At each end of a battery pack, four round cells in a row must be joined in parallel and connected to the pack's lead. The cells are 18.4 mm across and stand 20 mm apart, and the joint has to be made without heating them through. Measured along the row from its middle, the pack's sleeve ends at 41 mm, and the lead's bare end is soldered on beyond that, within 52 mm; the neighbouring conductor on the same face lies 15 mm to the side of the row's centre line. The current is 3.8 A in steady running and 8.6 A at its peak, in a dry box with little height to spare. The yearly need is 80,000.

Spot welding heats a cell only for milliseconds, and it wants thin, fairly resistive metal. So this is a flat strip of DC01 steel, 0.2 mm thick, stamped in one stroke with its hole and nickel-plated for solder and against rust.

It is 10 mm wide, which leaves 10 mm to the next conductor. Its 86 mm start 6 mm beyond the first cell's centre and end 50 mm from the row's middle, so a tag of 9 mm stands out of the sleeve. A 2.5 mm hole in the tag takes the lead and holds it while it is soldered.

Steel conducts poorly, so I check the heat. With 0.14 µΩ m over the full length the strip has 0.14 × 0.086/2 = 0.006 Ω, and 3.8 A makes less than 0.1 W. At the hole 1.5 mm² remain, or 5.7 A/mm² at the peak, for a short time. The corners are rounded by 2 mm so that they don't cut the sleeve.

CAD program (FreeCAD, mm):

```python
"""End strip. y runs along the row toward the tag; the origin is the strip's middle, 7 mm from the row's middle toward the tag."""

import FreeCAD as App
import Part
from FreeCAD import Vector

CELL_PITCH = 20
PARALLEL = 4
STRIP_T = 0.2
STRIP_L = PARALLEL * CELL_PITCH - 8
STRIP_W = 10
END_HOLE = 2.5
TAG_L = 14  # the end strips stand out behind the pack, with a hole for the lead
END_HOLES = [(0, (STRIP_L + TAG_L) / 2 - 3.5)]
width = STRIP_W
length = STRIP_L + TAG_L
holes = END_HOLES
d = END_HOLE

plate = Part.makeBox(width, length, STRIP_T, Vector(-width / 2, -length / 2, 0))
corners = [e for e in plate.Edges if abs(e.Length - STRIP_T) < 1e-6]
plate = plate.makeFillet(2, corners)
for x, y in holes:
    plate = plate.cut(Part.makeCylinder(d / 2, STRIP_T + 2, Vector(x, y, -1)))

result = plate
Part.show(result)
```
